We need 200,000 lids a year for a small servo that hangs in a tray by rubber grommets (4 mm waist, 2.3 mm groove) on a 50 x 10 mm screw pattern, the tray's face at z = 26.5 and its cut-out 41 x 20.5 mm, with z from the servo's underside and x from its middle. The lid closes a 40 x 20 mm housing at z = 23.5, over a lip 0.6 mm high and 0.75 mm in from the housing's outside, carries a 10.2 x 16 mm label 0.2 mm thick at x = -9.8, takes four 2 mm screws at x = ±17.6, y = ±7.6 that end at z = 29, steadies two 1.5 mm pins at x = -0.9 and -10.35 that end at 34.8 and 35.1, and holds a 10 x 2.5 mm ball bearing at x = 10.2 from z = 34, loaded 163 N sideways. Gears fill the inside up to z = 33.6; the output's 3 mm wide lug, 7 mm long and reaching z = 32.4, must stop 97 degrees each side of +x under 0.62 N m, while a pushrod pulls 85 N at z = 42.3.

The ears set the strength. The pull tips the servo about screw rows 10 mm apart: 85 x 15.8 / 10 / 2 = 67 N a screw. With 5 mm from screw to wall, 67 x 5 / (9.5 x 2.3² / 6) = 40 MPa in ears 2.3 mm thick, which glass-filled nylon takes. A blend and a gusset back up the root. Slots 2.6 mm wide let the grommets slide in from the ends.

The lid is moulded in one piece, drafted both ways from the underside of the ears. The bearing seat is 9.98 mm, a light press against a shoulder that touches only the outer ring. Two ribs hanging from the ceiling are the stops; each meets the lug over 2 x 1.8 mm, so 103 N gives 29 MPa. Screw pilots of 1.7 mm let the screws form their own thread, and they reach 4.9 mm in.

The model, in build123d:

```python
"""Top case."""

from collections import namedtuple
from math import atan, degrees, radians, tan
from build123d import *

LENGTH, WIDTH, HEIGHT = 40, 20, 37.5
CORNER = 1.3
DRAFT = 0.5
WALL = 1.2
EDGE = 0.3
LEAD_IN = 0.3
UPPER_SEAM = 23.5
LIP_HEIGHT = 0.6
LIP_SETBACK = 0.65
INSIDE_BLEND = 0.4
SCREW_X, SCREW_Y = 17.6, 7.6
SCREW_PILOT = 1.7
PILOT_DEPTH = 7.5
COLUMN_D = 4
SCREWS = [(x, y) for x in (-SCREW_X, SCREW_X) for y in (-SCREW_Y, SCREW_Y)]
EAR_Z, EAR_THICK, EAR_SPAN, EAR_WIDTH, EAR_CORNER, EAR_BLEND, EAR_EDGE = 28, 2.3, 55, 19, 2, 0.6, 0.2
MOUNT_PITCH_X, MOUNT_PITCH_Y, MOUNT_HOLE, MOUNT_SLOT = 50, 10, 4.3, 2.6
GUSSET_THICK, GUSSET_HEIGHT, GUSSET_LENGTH = 1.2, 1.6, 4.8
SHOULDER = [(-LENGTH / 2, 33.6), (-3.7, 35.8), (14.5, 35.8), (LENGTH / 2, 33.1)]
SHOULDER_Z = SHOULDER[1][1]
DECK_Z, DECK_FROM, DECK_TO, DECK_WIDTH = 36.3, -15.7, 18.2, 17.7
DECK_FOOT_Z, DECK_FOOT_FROM, DECK_FOOT_TO, DECK_FOOT_WIDTH = 33.2, -17.9, 19.1, 18.7
DECK_CORNER = 0.8
GROOVE_X, GROOVE_WIDTH, TONGUE_X, TONGUE_R = SHOULDER[1][0], 1.3, -4.1, 3
BOSS_D, BOSS_EDGE, BOSS_BLEND, SHAFT_HOLE = 12.4, 0.5, 0.3, 6.4
LABEL_X, LABEL_LENGTH, LABEL_WIDTH, LABEL_CORNER, LABEL_THICK, LABEL_PLAY = -9.8, 10.2, 16, 0.5, 0.2, 0.1
CEILING_Z, CEILING_FROM, CEILING_TO, CEILING_WIDTH = 34.9, -14.6, 15.6, 15.4
Teeth = namedtuple("Teeth", "module count shift addendum flank thinning")
BACKLASH = 0.04
STAGE_3 = (Teeth(0.45, 10, 0.3, 0.9, 0.65, BACKLASH), Teeth(0.45, 32, -0.3, 0.9, 0.55, 0))  # gear 2 to gear 3
STAGE_4 = (Teeth(0.6, 10, 0.3, 0.9, 0.72, BACKLASH), Teeth(0.6, 27, -0.3, 0.95, 0.5, 0))  # gear 3 to output
centres = lambda stage: round(sum(teeth.module * (teeth.count / 2 + teeth.shift) for teeth in stage), 2)
OUTPUT_X = 10.2
MIDDLE_X = OUTPUT_X - centres(STAGE_4)
FAR_X = MIDDLE_X - centres(STAGE_3)
END_PLAY, WHEEL_GAP = 0.2, 0.4
PIN_D = 1.5
PIN_BOSS_D = 3.6
UPPER_PIN_SEAT = PIN_D + 0.005
MIDDLE_PIN_Z, MIDDLE_PIN_LENGTH = 18.8, 16
FAR_PIN_Z, FAR_PIN_LENGTH = 24.1, 11
FLOOR_Z = 20.9
THRUST_COLLAR = 0.3
GEAR_1_FACE, GEAR_2_FACE, OUTPUT_FACE, GEAR_3_FACE = 1.2, 1.5, 5.5, 3
GEAR_1_Z = FLOOR_Z + THRUST_COLLAR
GEAR_2_Z = GEAR_1_Z + GEAR_1_FACE + WHEEL_GAP
GEAR_3_Z = GEAR_2_Z + GEAR_2_FACE + WHEEL_GAP
GEAR_3_HEIGHT = OUTPUT_FACE + WHEEL_GAP + GEAR_3_FACE
GEAR_3_DISH_DEPTH = 1
BEARING_D = 10
BEARING_WIDTH = 2.5
BEARING_SEAT = BEARING_D - 0.02  # the outer rings are lightly pressed against a shoulder
OUTER_SHOULDER_D = 8.8
RING_RELIEF = 0.2
UPPER_BEARING_Z = 34
WHEEL_ROOM_D = 17.5  # in the top case
STOP_ANGLE = 97
LUG_WIDTH = 3
STOP_THICK = 2
STOP_FROM = 5
ON_BASE = (Align.CENTER, Align.CENTER, Align.MIN)


def above(z):
    """A sketch plane at that height, facing up."""
    return Plane.XY.offset(z)


def below(z):
    """A sketch plane at that height, facing down."""
    return Plane(origin=(0, 0, z), x_dir=(1, 0, 0), z_dir=(0, 0, -1))


def drafted(sketch, root_z, tip_z, angle=DRAFT):
    """The sketch extruded from one height to another, narrowing by the draft."""
    root = above(root_z) if tip_z > root_z else below(root_z)
    prisms = []
    for face in sketch.faces():
        with BuildPart() as prism:
            extrude(above(root_z) * face, amount=abs(tip_z - root_z), dir=root.z_dir)
            draft([f for f in prism.faces() if abs(f.normal_at().Z) < 0.5], root, angle)
        prisms.append(prism.solid())
    return prisms


def boss(d, root_z, top_z, angle, edge, blend):
    """A drafted round boss with a rounded top edge, blended into the face that it stands on."""
    top_r, foot_r, sunk_z = d / 2 - (top_z - root_z) * tan(radians(angle)), d / 2 + 1.1 * blend, root_z - blend
    with BuildPart() as part:
        with BuildSketch(Plane.XZ) as section:
            Polygon((0, sunk_z), (foot_r, sunk_z), (foot_r, root_z), (d / 2, root_z), (top_r, top_z), (0, top_z), align=None)
            fillet(section.vertices().sort_by_distance((top_r, top_z))[0], edge)
            fillet(section.vertices().sort_by_distance((d / 2, root_z))[0], blend)
        revolve(axis=Axis.Z)
    return part.part


def case_outline(inset=0):
    with BuildSketch() as outline:
        RectangleRounded(LENGTH - 2 * inset, WIDTH - 2 * inset, max(CORNER - inset, 0.5))
    return outline.sketch


def case_room(inset):
    """The room inside the walls, between the four screw columns."""
    with BuildSketch() as room:
        Rectangle(LENGTH - 2 * inset, WIDTH - 2 * inset)
        for x, y in SCREWS:
            with Locations((x + x / abs(x) * COLUMN_D / 2, y + y / abs(y) * COLUMN_D / 2)):
                RectangleRounded(2 * COLUMN_D, 2 * COLUMN_D, COLUMN_D / 2, mode=Mode.SUBTRACT)
    return room.sketch


def pin_hole(d, depth):
    """What is taken out for a gear pin, from the mouth of its lead-in at z = 0."""
    with BuildPart() as hole:
        Cylinder(d / 2, depth, align=ON_BASE)
        Cone((d + LEAD_IN) / 2, d / 2, LEAD_IN, align=ON_BASE)
    return hole.part


def bearing_seat():
    """What is taken out for a bearing, from the seat's mouth at z = 0; the shoulder meets the outer ring only."""
    with BuildPart() as seat:
        Cylinder(BEARING_SEAT / 2, BEARING_WIDTH, align=ON_BASE)
        Cone((BEARING_D + LEAD_IN) / 2, (BEARING_D - LEAD_IN) / 2, 2 * LEAD_IN, align=ON_BASE)
        Cylinder(OUTER_SHOULDER_D / 2, BEARING_WIDTH + RING_RELIEF, align=ON_BASE)
    return seat.part


def roof_profile(drop=0):
    """All that lies above the shoulder, seen from the side."""
    line = [(x, z - drop) for x, z in SHOULDER]
    run_on = lambda a, b: (a[0] + (a[0] - b[0]) / 5, a[1] + (a[1] - b[1]) / 5)
    first, last = run_on(line[0], line[1]), run_on(line[-1], line[-2])
    with BuildSketch(Plane.XZ) as profile:
        Polygon(first, *line[1:-1], last, (last[0], HEIGHT), (first[0], HEIGHT), align=None)
    return profile.sketch


ear_top = EAR_Z + EAR_THICK
rebate_z = UPPER_SEAM + LIP_HEIGHT

with BuildPart() as decks:
    for z, start, end, width in ((DECK_FOOT_Z, DECK_FOOT_FROM, DECK_FOOT_TO, DECK_FOOT_WIDTH), (DECK_Z, DECK_FROM, DECK_TO, DECK_WIDTH)):
        with BuildSketch(above(z)), Locations(((start + end) / 2, 0)):
            Rectangle(end - start, width)
    loft(ruled=True)
    fillet([e for e in decks.edges() if DECK_FOOT_Z + 1 < e.center().Z < DECK_Z - 1], DECK_CORNER)
    fillet(decks.edges().group_by(Axis.Z)[-1], EDGE)

with BuildPart() as ears:
    with BuildSketch(above(EAR_Z)):
        RectangleRounded(EAR_SPAN, EAR_WIDTH, EAR_CORNER)
    extrude(amount=EAR_THICK)
    fillet(ears.edges().group_by(Axis.Z)[-1], EAR_EDGE)
    with BuildSketch(above(EAR_Z)):
        with GridLocations(MOUNT_PITCH_X, MOUNT_PITCH_Y, 2, 2):
            Circle(MOUNT_HOLE / 2)
        with GridLocations(EAR_SPAN, MOUNT_PITCH_Y, 2, 2):
            Rectangle(EAR_SPAN - MOUNT_PITCH_X, MOUNT_SLOT)
    extrude(amount=EAR_THICK, mode=Mode.SUBTRACT)

with BuildPart() as room:
    add(drafted(case_room(WALL), UPPER_SEAM, SHOULDER_Z))
    extrude(roof_profile(WALL), amount=WIDTH, both=True, mode=Mode.SUBTRACT)
    with BuildSketch(above(ear_top)):
        with Locations(((CEILING_FROM + CEILING_TO) / 2, 0)):
            RectangleRounded(CEILING_TO - CEILING_FROM, CEILING_WIDTH, 3)
    extrude(amount=CEILING_Z - ear_top, taper=DRAFT)
    fillet(room.edges().group_by(Axis.Z)[-1], INSIDE_BLEND)

with BuildPart() as case:
    # Shell, drafted both ways from the underside of the ears
    add(drafted(case_outline(), EAR_Z, DECK_Z))
    extrude(roof_profile(), amount=WIDTH, both=True, mode=Mode.SUBTRACT)
    fillet([e for e in case.edges() if e.bounding_box().min.Z > ear_top and e.length < WIDTH - 0.5 and (abs(e.center().Y) > 1 or abs(e.center().X) > SCREW_X)], EDGE)
    add(drafted(case_outline(), EAR_Z, UPPER_SEAM))

    # Decks, the groove between them, the label's recess and the shaft boss
    add(decks.part)
    with BuildSketch(above(SHOULDER_Z)):
        with Locations((TONGUE_X, 0)):
            Circle(TONGUE_R + GROOVE_WIDTH)
        with Locations((GROOVE_X, 0)):
            Rectangle(WIDTH, WIDTH, align=(Align.MAX, Align.CENTER), mode=Mode.SUBTRACT)
            Rectangle(GROOVE_WIDTH, WIDTH, align=(Align.MIN, Align.CENTER))
        with Locations((TONGUE_X, 0)):
            Circle(TONGUE_R, mode=Mode.SUBTRACT)
    extrude(amount=DECK_Z - SHOULDER_Z, mode=Mode.SUBTRACT)
    with BuildSketch(below(DECK_Z)), Locations((LABEL_X, 0)):
        RectangleRounded(LABEL_LENGTH + 2 * LABEL_PLAY, LABEL_WIDTH + 2 * LABEL_PLAY, LABEL_CORNER + LABEL_PLAY)
    extrude(amount=LABEL_THICK, mode=Mode.SUBTRACT)
    with Locations((OUTPUT_X, 0)):
        add(boss(BOSS_D, DECK_Z, HEIGHT, 4 * DRAFT, BOSS_EDGE, BOSS_BLEND))

    # Ears with their slotted holes, blends and gussets
    add(ears.part)
    with BuildSketch(Plane.XZ):
        with Locations((0, EAR_Z + EAR_THICK / 2)):
            Rectangle(LENGTH + 2 * EAR_BLEND - 0.2, EAR_THICK + 2 * EAR_BLEND)
            with GridLocations(LENGTH + 2 * EAR_BLEND - 0.1, EAR_THICK + 2 * EAR_BLEND + 0.02, 2, 2):
                Circle(EAR_BLEND, mode=Mode.SUBTRACT)
    extrude(amount=WIDTH / 2 - CORNER - 0.1, both=True)
    with BuildSketch(Plane.XZ), Locations((0, ear_top)):
        Trapezoid(LENGTH + 2 * GUSSET_LENGTH, GUSSET_HEIGHT + 0.1, degrees(atan(GUSSET_HEIGHT / GUSSET_LENGTH)), align=(Align.CENTER, Align.MIN))
    extrude(amount=GUSSET_THICK / 2, both=True)

    # Gear chamber, rebate for the lip and pilots for the case screws
    add(room.part, mode=Mode.SUBTRACT)
    extrude(above(UPPER_SEAM) * case_outline(LIP_SETBACK), amount=rebate_z - UPPER_SEAM, mode=Mode.SUBTRACT)
    with BuildSketch(above(rebate_z)), Locations(*SCREWS):
        Circle(SCREW_PILOT / 2)
    extrude(amount=PILOT_DEPTH, mode=Mode.SUBTRACT)
    with Locations(*[(x, y, rebate_z) for x, y in SCREWS]):
        Cone(SCREW_PILOT / 2 + LEAD_IN, SCREW_PILOT / 2, LEAD_IN, align=ON_BASE, mode=Mode.SUBTRACT)

    # Upper seats of the two gear pins
    train_top = GEAR_3_Z + GEAR_3_HEIGHT
    for x, hub_top, pin_top in ((MIDDLE_X, train_top - GEAR_3_DISH_DEPTH, MIDDLE_PIN_Z + MIDDLE_PIN_LENGTH), (FAR_X, train_top, FAR_PIN_Z + FAR_PIN_LENGTH)):
        mouth = hub_top + END_PLAY
        with Locations((x, 0, mouth)):
            Cylinder(PIN_BOSS_D / 2, CEILING_Z - mouth, align=ON_BASE)
            add(pin_hole(UPPER_PIN_SEAT, pin_top + END_PLAY - mouth), mode=Mode.SUBTRACT)

    # Room for the output wheel, and the limits that its lug meets
    stop_z = GEAR_3_Z + OUTPUT_FACE + WHEEL_GAP
    with Locations((OUTPUT_X, 0, rebate_z)):
        Cylinder(WHEEL_ROOM_D / 2, stop_z - rebate_z, align=ON_BASE, mode=Mode.SUBTRACT)
    with BuildSketch(above(stop_z)):
        for side in (-1, 1):
            with Locations(Location((OUTPUT_X, 0), side * STOP_ANGLE)), Locations((STOP_FROM, side * (LUG_WIDTH + STOP_THICK) / 2)):
                Rectangle(WIDTH / 2 - STOP_FROM - WALL / 2, STOP_THICK, align=(Align.MIN, Align.CENTER))
    extrude(amount=CEILING_Z - stop_z)

    # Seat of the upper bearing
    with Locations((OUTPUT_X, 0, UPPER_BEARING_Z)):
        Cylinder(BOSS_D / 2, CEILING_Z - UPPER_BEARING_Z, align=ON_BASE)
        add(bearing_seat(), mode=Mode.SUBTRACT)
        Cylinder(SHAFT_HOLE / 2, HEIGHT - UPPER_BEARING_Z, align=ON_BASE, mode=Mode.SUBTRACT)

result = case.part
```
